- Drives a hydraulic pump from a petrol engine by two V-belts.
- Datum: the upper belt's middle plane, on the pump's shaft, which points down.
- Belts: a matched XPA pair in ISO 4183 grooves, the second 15 mm below the first. The engine's pulley has a 100 mm pitch diameter and turns at 3600 rpm; the pump is to turn at 3000.
- Shaft: 15.875 mm, ending 23.9 mm below the datum, with a 5/32 inch square key 22 mm long.
- Above: a bed plate's underside at +21 mm, with an opening 80 mm wide round the shaft, its middle 5 mm toward the engine. To fit and tension the belts, the pump slides in it, 25 mm toward the engine and 15 mm away. The pump's pilot ends at +28.5 mm.
- Below: the cradle floor at -56 mm. The edge of its hatch passes 52 mm to one side of the shaft.
- Power 6.6 kW; side pull up to 1.1 kN.
- It must come off downward, with the power unit lifted out of the cradle. Damp and dusty. 60 a year.

From 3600 to 3000 rpm the pitch diameter is 100 x 1.2 = 120 mm, and the outside 125.6 mm. At 60 a year I turn it from a C45 billet and zinc plate it.

The rim runs from +10 to -25 mm, which leaves 10 mm from each groove's middle to the edge. The grooves are 14 mm deep at 38°.

A 36 mm hub rises through the bed's opening to +26 mm, so the bore is 36 mm long and the shaft fills it. At either end of the pump's travel the hub clears the opening's edge by 2 mm, so it can't be thicker. The torque is 21 N m, or 2.6 kN at the key, which presses on the hub's keyway with 82 MPa. An M6 set screw sits in the hub above the rim, where a key can reach it.

A solid disc would be needlessly heavy. The underside is dished, 90 mm across and 15 mm deep, which leaves 3.8 mm under the grooves. Six 25 mm holes lighten the web. The shaft's end stays inside the dish. To leave the shaft the pulley must drop 50 mm, but the floor at the hatch's edge is only 31 mm under its rim, so the power unit is lifted out first.

The part in FreeCAD (millimetres):

```python
"""Pump pulley."""

import math

import FreeCAD as App
import Part
from FreeCAD import Vector


def polar(radius, angle):
    return radius * math.cos(math.radians(angle)), radius * math.sin(math.radians(angle))


def ring_of(count, circle):
    return [polar(circle / 2, 360 * k / count) for k in range(count)]


LEAD_IN = 0.5


def contour(steps, inside=False, lead=LEAD_IN):
    """The (radius, z) line of turned steps, with a lead-in on each edge that stands out."""
    way, line = 1 if inside else -1, []
    for k, (d, z0, z1) in enumerate(steps):
        free = [not 0 <= j < len(steps) or (steps[j][0] - d) * way > 2 * lead + 0.2 for j in (k - 1, k + 1)]
        line += [(d / 2 + way * lead, z0), (d / 2, z0 + lead)] if free[0] else [(d / 2, z0)]
        line += [(d / 2, z1 - lead), (d / 2 + way * lead, z1)] if free[1] else [(d / 2, z1)]
    return line


FRAME_L = 2000
FRAME_W = 800
WEB_HOLE_D = 25
BELT_W = 12.7
BELT_PITCH_H = 2.8
BELT_ANGLE = 38
BELTS, GROOVE_PITCH, GROOVE_EDGE, GROOVE_DEPTH = 2, 15, 10, 14  # a matched pair, in ISO 4183 SPA grooves
GROOVE_Z = [-k * GROOVE_PITCH for k in range(BELTS)]
SMALL_PULLEY_D, SMALL_GROOVE_ANGLE = 118, 34  # ISO 4183, SPA: up to this pitch diameter the flanks stand steeper, as those of the bent belt do
PUMP_PULLEY = (120, 15.875, 36, 90)
PULLEY_HOLES = ring_of(6, 63)  # in the pump's
PULLEY_WEB = 20
PULLEY_HUB_Z = 26
PULLEY_SCREW_Z = 16
PULLEY_KEY_L = 22
PULLEY_RIM, DISH_Z = (GROOVE_Z[-1] - GROOVE_EDGE, GROOVE_EDGE), GROOVE_EDGE - PULLEY_WEB  # the underside is dished up to the web


def outline(corners, z=0):
    """A polygon of (radius, z) corners, raised by z."""
    points = [Vector(x, 0, y + z) for x, y in corners]
    return Part.Face(Part.makePolygon(points + points[:1]))


def turned(outside, inside):
    """The half section of a turned piece."""
    return outline(contour(outside) + contour(inside, True)[::-1])


def revolved(section):
    return section.revolve(Vector(0, 0, 0), Vector(0, 0, 1), 360)


def holes(d, places):
    """Holes along z, through all."""
    return [Part.makeCylinder(d / 2, 2 * FRAME_L, Vector(x, y, -FRAME_L)) for x, y in places]


def keyway_reach(key, bore):
    return bore / 2 + key[1] - key[3] + 0.3


def hub_keyway(key, bore):
    return Part.makeBox(keyway_reach(key, bore), key[0], FRAME_W, Vector(0, -key[0] / 2, -FRAME_W / 2))


def rod(d, start, end):
    way = Vector(*end) - Vector(*start)
    return Part.makeCylinder(d / 2, way.Length, Vector(*start), way)


def pulley_steps(size):
    return [(size[0] + 2 * BELT_PITCH_H, *PULLEY_RIM), (size[2], PULLEY_RIM[1], PULLEY_HUB_Z)], [(size[3], PULLEY_RIM[0], DISH_Z), (size[1], DISH_Z, PULLEY_HUB_Z)]


def pulley_key(size):
    """A square inch key, a quarter of the shaft."""
    side = round(size[1] / 4, 2)
    return side, side, PULLEY_KEY_L, side / 2 + 0.2


def vee(top, depth, angle=BELT_ANGLE):
    """The section of an XPA groove or belt, from the radius top inward."""
    low = BELT_W / 2 - depth * math.tan(math.radians(angle / 2))
    return [(top, -BELT_W / 2), (top, BELT_W / 2), (top - depth, low), (top - depth, -low)]


def pulley_groove(size):
    return vee(size[0] / 2 + BELT_PITCH_H, GROOVE_DEPTH, SMALL_GROOVE_ANGLE if size[0] <= SMALL_PULLEY_D else BELT_ANGLE)


def pulley(size, web_holes=()):
    wheel = revolved(turned(*pulley_steps(size)))
    for z in GROOVE_Z:
        wheel = wheel.cut(revolved(outline(pulley_groove(size), z)))
    wheel = wheel.cut(hub_keyway(pulley_key(size), size[1]))
    wheel = wheel.cut(rod(6, (0, 0, PULLEY_SCREW_Z), (0, size[2], PULLEY_SCREW_Z)))
    for hole in holes(WEB_HOLE_D, web_holes):
        wheel = wheel.cut(hole)
    return wheel.removeSplitter()


def make_pump_pulley():
    return pulley(PUMP_PULLEY, PULLEY_HOLES)


result = make_pump_pulley()
Part.show(result)
```
